- Turns the screw of a bench vise, by hand.
- It slides through a 10.3 mm cross hole in the screw's 21 mm round head, can be pushed out to either side for leverage, and must never fall out.
- The hand pulls 250 N at the outer end. The screw needs at least 29 N·m.
- Trainees over-tighten. The vise's iron castings are estimated to break at about 60 N·m on the screw when freshly greased, so the handle should show the overload first.
- Indoor workshop, oily hands.
- One per vise, 4,000 a year.

The handle is both lever and overload warning, so its strength has an upper limit as well as a lower one.

A 9 mm bar, 165 mm long, slides out until the pull acts 134 mm from the screw's axis: 250 N gives 33 N·m. Where the bar enters the head the lever is 123 mm, so the stress is 250 x 123 / 71.6 = 430 MPa. The outer fibres of soft S355 already yield at that, but the bar folds only at 1.4 times that pull and stays straight within 0.1 mm. In the 10.3 mm hole it has 1.3 mm of play and can tilt by about 4°, which costs no leverage.

The bar folds when its whole section yields: at 355 MPa that takes 355 x 121.5 / 123 = 351 N, or 47 N·m, and at 400 MPa 395 N, or 53 N·m. The S355 is therefore ordered with a yield point of at most 400 MPa, which keeps the fold below the castings' estimated 60 N·m. A 10 mm bar would fold completely only near 64 N·m, and at 60 N·m it would have kept a bend of only about half a millimetre at the hand, which nobody sees. A test must confirm that the 9 mm bar folds before the castings break. Hardening would take the warning away.

The bar is sawn from bright annealed stock and zinc plated. Once it is through the head, both ends are upset to 12 mm over a length of 10 mm, which makes it captive without extra parts. Their 45° shoulders don't wedge in the hole, and the outer corners are rounded 2 mm for the hand.

CAD program (CadQuery, mm):

```python
"""Handle."""

import cadquery as cq

HANDLE_D = 9  # folds before the castings break, in soft S355 with a yield point of at most 400 MPa
HANDLE_L = 165
KNOB_D = 12
KNOB_L = 10
KNOB_TAPER = 1.5  # 45° shoulders

end = HANDLE_L / 2
handle = (
    cq.Workplane("XZ")
    .polyline([
        (0, -end),
        (KNOB_D / 2, -end),
        (KNOB_D / 2, -end + KNOB_L),
        (HANDLE_D / 2, -end + KNOB_L + KNOB_TAPER),
        (HANDLE_D / 2, end - KNOB_L - KNOB_TAPER),
        (KNOB_D / 2, end - KNOB_L),
        (KNOB_D / 2, end),
        (0, end),
    ])
    .close()
    .revolve(360, (0, 0, 0), (0, 1, 0))
    .faces("|Z")
    .edges()
    .fillet(2)
)

result = handle
```
